A hook at the top of a server blade levers the blade into its bay and out again.

Datum: the hook's pivot, y toward the rear, z up.

- It turns on a 5 mm shoulder, 3.2 mm long.
- A link in the next plane drives it with up to 270 N. The link's pin has a 4 mm shank, to be set in this part 21.5 mm from the pivot, 32 degrees below the forward horizontal with the blade home.
- The chassis wall lies at z = 14 to 15, with a slot 4 mm wide from y = -5 to 17.
- The bay's roof sheet lies at z = 16 to 17.5. Its slot's front edge is about 3 mm ahead of the pivot with the blade home. The hook may rise to z = 20.
- Load at the roof: 280 N either way. The blade must not be pressed down.
- It swings back 50 degrees to clear the roof, and should stop there on a round 5.5 mm head at (14.8, 4.2).
- It rubs on steel at every swap. 30,000 a year.

The shoulder leaves room for a 3 mm plate with 0.2 mm of play. I blank it from C45 steel and harden it to 42 HRC, because the tip rubs on the roof's edge and the back strikes a screw head. Zinc plating follows, with a bake after it.

The tip's front face is undercut: it leans forward by 2.7 mm over 6.3 mm of height. When it pulls on the roof's edge, the reaction draws the blade rearward and slightly up, so it is not wedged down. The back face is straight. It pushes the blade out, and meets the stop after 50 degrees.

The neck is weakest about 10 mm above the pivot, at 5.5 x 3 mm. There 280 N at 17.5 mm gives 280 x 7.5 / 15.1 = 139 MPa, which is low for this steel.

The pivot hole is 5.2 mm, to turn on the shoulder. The link's hole is 4.1 mm, so that its rivet can be set tight.

The model, in OpenSCAD:

```openscad
/*
Claw. Its tip is undercut, so that it pulls on the enclosure's slot without wedging the blade down.

Drawn in the blade's coordinates: the pivot, which is the brief's datum, stands at y = 28, z = 367.
*/

$fn = 96;

PIVOT_X = 4;
LINK_T = 3;
CLAW_X = PIVOT_X + LINK_T + 0.1;
CLAW = [28, 367];
CLAW_ARM = 21.5;
CLAW_ANGLE = 32;
CLAW_BACK = 3.5;
CLAW_PIN = CLAW - CLAW_ARM * [cos(CLAW_ANGLE), sin(CLAW_ANGLE)];
SHOULDER_D = 5;  // of the claw's rivets
SHANK_D = 4;

// corners (y, z, radius)
outline = [
    for (c = [[-26.5, -9.5, 5.5], [-20, -19.5, 5.5], [7, -3.5, 5.5], [7, 5, 4], [CLAW_BACK, 9, 4],
              [CLAW_BACK, 19.3, 1], [-4, 19.3, 1], [-1.3, 13, 4], [-2.5, 8, 4], [-6.5, 3.8, 4]])
        [CLAW[0] + c[0], CLAW[1] + c[1], c[2]]
];

function xy(c) = [c[0], c[1]];
function unit(v) = v / norm(v);

// Arc of radius r that rounds the corner p between its neighbours a and b
function fillet(a, p, b, r) =
    let (
        u = unit(a - p),
        v = unit(b - p),
        half = acos(u * v) / 2,
        centre = p + unit(u + v) * r / sin(half),
        start = p + u * r / tan(half) - centre,
        from = atan2(start[1], start[0]),
        sweep = sign(cross(v, u)) * (180 - 2 * half),
        steps = ceil($fn * abs(sweep) / 360)
    )
    [for (i = [0 : steps]) centre + r * [cos(from + sweep * i / steps), sin(from + sweep * i / steps)]];

// Polygon whose corners (x, y, radius) are rounded
module rounded_polygon(corners) {
    n = len(corners);
    polygon([
        for (i = [0 : n - 1])
            each fillet(xy(corners[(i + n - 1) % n]), xy(corners[i]), xy(corners[(i + 1) % n]), corners[i][2])
    ]);
}

// Sketch plane in y, z; it looks toward +x.
module side(x) {
    translate([x, 0, 0]) rotate([90, 0, 90]) children();
}

module claw() {
    side(CLAW_X) linear_extrude(LINK_T) difference() {
        rounded_polygon(outline);
        translate(CLAW) circle(d = SHOULDER_D + 0.2);
        translate(CLAW_PIN) circle(d = SHANK_D + 0.1);
    }
}

claw();
```
